Please design the outer skin of a door for a hospital medicine cabinet. The door closes one whole side and wraps round both vertical corners, so the seams lie on the end faces. In plan the cabinet is 750 mm long, its side lies 335 mm from the centre, and the corners have a 45 mm outside radius. The end panels stop 287 mm from the centre; keep a 2 mm gap to them. The opening is 479 mm high and wants 2 mm above and below. Two ribs, a closing pan and an edge bar of aluminium will be welded inside, and the ribs carry the hinge. Someone may pull at a free corner with 100 N. Nurses open it by hand many times a day, and it is wiped with disinfectant. When the latch lets go, a sprung ejector pushes the door's free edge about 12 mm out. We need 400 a year.

The ribs and pan inside give the stiffness, so the skin may be thin. It has to weld to them, shrug off knocks and stay light on its hinge. In 5052 aluminium, 1.5 mm thick, the skin has a developed length of about 800 mm and weighs 1.5 kg. The same skin in steel would weigh 4.5 kg.

It is one flat blank, laser-cut and rolled at two corners to 43.5 mm inside. Plain rolling would leave the ends of the sheet flat, so they are pre-bent to the same radius first. The ends stop 289 mm from the centre, only 1 mm past the curve, so the seam falls where the end face begins. The height is 479 − 4 = 475 mm.

There are no holes, handles or folded edges, which leaves little to grip while the door is shut and nothing on the skin that holds dirt. The ejector brings the edge out to the fingers. A screwdriver still fits into the 2 mm gaps, and there the skin relies on the bar and ribs behind its edges. Hands meet the cut edges every day, so these are broken by 0.3 mm before the coat goes on. A sharp edge would also shed its paint.

CAD program (build123d, mm):

```python
"""Ward door."""

import math
from build123d import *

EDGE_BREAK = 0.3  # cut edges of sheet that a hand meets; the flat blanks are brushed on both faces
CAB_X = 335
CAB_Y = 375
CAB_R = 45
DOOR_X = 289
SKIN_T = 1.5
CAB_FLOOR = 457
DOOR_SPLIT = 936
DOOR_GAP = 2
WARD_DOOR_H = DOOR_SPLIT - CAB_FLOOR - 2 * DOOR_GAP
Z = Vector(0, 0, 1)


def corners(points):
    """Each corner of a polygon, with its radius and the ways in and out."""
    spots = [Vector(p[0], p[1]) for p in points]
    return [(v, p[2] if len(p) > 2 else 0, (v - spots[k - 1]).normalized(), (spots[(k + 1) % len(spots)] - v).normalized()) for k, (p, v) in enumerate(zip(points, spots))]


def outline(*points):
    """A face through (x, y) or (x, y, corner radius), anticlockwise."""
    runs = []
    for v, r, a, b in corners(points):
        half = math.radians(a.get_angle(b)) / 2
        runs.append((v - a * r * math.tan(half), v + (b - a).normalized() * r * (1 / math.cos(half) - 1), v + b * r * math.tan(half)) if r else (v, None, v))
    edges = []
    for (start, mid, end), (onward, _, _) in zip(runs, runs[1:] + runs[:1]):
        edges += [Edge.make_three_point_arc(start, mid, end)] if mid is not None else []
        edges += [Edge.make_line(end, onward)] if (onward - end).length > 1e-6 else []
    return Face(Wire(edges))


def strip(t, r, *points):
    """The section of a bent sheet with inside radius r; the metal lies to the left of the points."""
    near, far = [], []
    for k, (v, _, a, b) in enumerate(corners(points)):
        a, b = (b, b) if k == 0 else (a, a) if k == len(points) - 1 else (a, b)
        turn, other = a.cross(b).Z, v + Z.cross(a + b) * t / (1 + a.dot(b))
        near.append((v.X, v.Y, 0 if a == b else r + t * (turn > 0)))
        far.append((other.X, other.Y, 0 if a == b else r + t * (turn < 0)))
    return outline(*near, *far[::-1])


def break_edges(sheet, t, size):
    """Breaks a sheet's cut edges on both faces; with a size of 0 it stays as the laser leaves it."""
    if size:
        cut_faces = [face for face in sheet.faces() if any(abs(edge.length - t) < 0.01 for edge in face.edges())]
        on_skin = {edge for face in sheet.faces() if face not in cut_faces for edge in face.edges()}
        chamfer([edge for face in cut_faces for edge in face.edges() if edge in on_skin], size)


def side_wrap(edge):
    """The plan of a skin that covers the +x side and both its corners."""
    return strip(SKIN_T, CAB_R - SKIN_T, (edge, -CAB_Y), (CAB_X, -CAB_Y), (CAB_X, CAB_Y), (edge, CAB_Y))


edge = EDGE_BREAK

with BuildPart() as part:
    extrude(side_wrap(DOOR_X), WARD_DOOR_H)
    break_edges(part, SKIN_T, edge)

result = part.part
```
